In a small quadcopter the battery pouch hangs under the circuit board while the wires are soldered, and afterwards must not rattle against it. This piece goes between the two.
- The pouch weighs 3.7 g and is up to 6.8 mm thick. It rests on 3 mm of soft bedding, and the board's underside is 12.65 mm above the floor under that bedding.
- From the board's centre, the flat of the pouch runs 8 mm toward the tail and 12.5 mm toward the nose, and is 15.5 mm wide.
- Two soldered pins stick out 0.8 mm below the board, 9.9 mm toward the tail. Nothing may press them into the pouch.
- Fitted by hand, without tools or curing time.
- 200,000 a year.

Floor to board is 12.65 mm. The bedding and the thickest pouch take 9.8, which leaves 2.85. Foam 3 mm thick fills that with a squeeze of 0.15 mm, and its adhesive still holds a thinner pouch.

It is sticky on both faces, so the pouch hangs from the board during soldering with nothing to cure. The pouch weighs only 0.036 N, so 12 x 9 mm is ample. Centred on the board, the pad ends 6 mm toward the tail, well short of the soldered pins. Rounded corners of 0.8 mm suit the steel-rule die that cuts it.

The model, in CadQuery:

```python
"""Cell pad."""

import cadquery as cq

PAD_L, PAD_W, PAD_T, FOAM_CORNER = 12, 9, 3, 0.8

result = (
    cq.Workplane("XY")
    .box(PAD_L, PAD_W, PAD_T, centered=(True, True, False))
    .edges("|Z")
    .fillet(FOAM_CORNER)
)
```
